This part joins a toy robot's arm to its chest and lets the arm swing. Both the chest and the shoulder shell are split through the swing axis and close round it. Datum: the chest wall's inner face on that axis, outward positive.

- Chest: a 10.25 mm bore from 0 to 1.85, then a recess 13.8 mm across to 2.95 and 15.8 mm beyond. The inner face leans 1° from the split, for draft, and so stands at −0.09 at the bore's front and rear edges.
- An O-ring, 10 × 1.5 mm, lies in the recess and must be squeezed to 1.2 mm axially.
- Shoulder shell: wall from 4.1 to 5.7, with a 7.12 mm square hole that turns with the arm, its sides upright when the arm hangs. The arm's head starts at 7.7.
- Swing: 45° back to 135° forward. Chest stops stand above and below the axis, 7.1 to 10.1 mm from it, from 0 to −3.5. Their faces are 3 mm behind the axis.
- Loads: 0.34 N m against the stops; 70 N outward pull.
- One design for both sides; 600,000 yearly.

Everything closes round this part, so it can be a one-piece spool. I choose acetal because it slides well in the chest's bore, and injection moulding because it forms lug, square and flanges at once.

A 10 mm journal turns in the bore. The outer flange's face at 3.05 mm leaves the ring its 1.2 mm, and an inner flange, 13.4 mm across, holds against the pull. Its face at −0.1 lies only about 0.01 mm from the leaning chest wall, so the ring can't push the spool outward and slacken. A 7 mm square neck carries the twist into the shell, with a disc behind it that ends at 7.2, clear of the arm's head.

The lug is 6 mm wide, so it turns 180° between the stops. It points to a corner of the square, which gives 45° back and 135° forward on either side of the robot. At 8.5 mm it takes 40 N, about 6 MPa at its root.

A bore of about 4.7 mm runs right through to even out the walls. The square keeps 32 mm², so 70 N gives 2.2 MPa.

The model, in CadQuery:

```python
"""Shoulder pivot. A spool: its round end turns in the torso and its square neck is keyed in the shoulder shell.

x runs outward along the swing axis; the brief's datum lies at x = SEAT_IN = -15.9.
The lug is drawn toward -y; when the arm hangs, it points forward and down at 45 degrees.
"""

import math
import cadquery as cq

WALL = 1.6
DRAFT = math.tan(math.radians(1))
SEAT_OUT, SEAT_IN, PAD_FACE = -12.9, -15.9, -11.8  # along the shoulder's axis
PIVOT_D, PIVOT_KEY, LUG_W, LUG_T, LUG_R = 10, 7, 6, 2, 10


def turned(*profile, start=263):
    """A solid of revolution about the x axis; profile: (x, radius), closed along the axis."""
    ring = [(profile[0][0], 0), *profile, (profile[-1][0], 0)]
    return (
        cq.Workplane("XY")
        .transformed(rotate=(start, 0, 0))
        .polyline(ring)
        .close()
        .revolve(360, (0, 0), (1, 0))
    )


def post(d, tip, root, draft=0.6 * DRAFT):
    """A round post or hole, d across at its tip, that widens toward its root."""
    return turned((tip, d / 2), (root, d / 2 + abs(root - tip) * draft))


r = PIVOT_D / 2
inner = PAD_FACE + WALL + 0.3

spool = turned(
    (SEAT_IN - LUG_T - 0.5, 2),
    (SEAT_IN - LUG_T - 0.35, 6.7),
    (SEAT_IN - 0.15, 6.7),
    (SEAT_IN - 0.1, r),
    (SEAT_OUT + 0.05, r),
    (SEAT_OUT + 0.1, 7.5),
    (PAD_FACE - 0.1, 7.5),
    (PAD_FACE, 2),
)
key = (
    cq.Workplane("YZ", origin=(PAD_FACE - 0.5, 0, 0))
    .polygon(4, PIVOT_KEY * math.sqrt(2))
    .extrude(inner - PAD_FACE + 1)
)
head = turned((inner - 0.1, 2), (inner, 6.3), (inner + 1.1, 6.3), (inner + 1.2, 2))

# lug that limits the swing
lug = (
    cq.Workplane("XY")
    .box(LUG_T, LUG_R - 5, LUG_W, centered=(False, False, True))
    .translate((SEAT_IN - LUG_T - 0.3, -LUG_R, 0))
)

pivot_core = post(4.6, PAD_FACE + 4, -35)

result = spool.union(key).union(head).union(lug).cut(pivot_core)
```
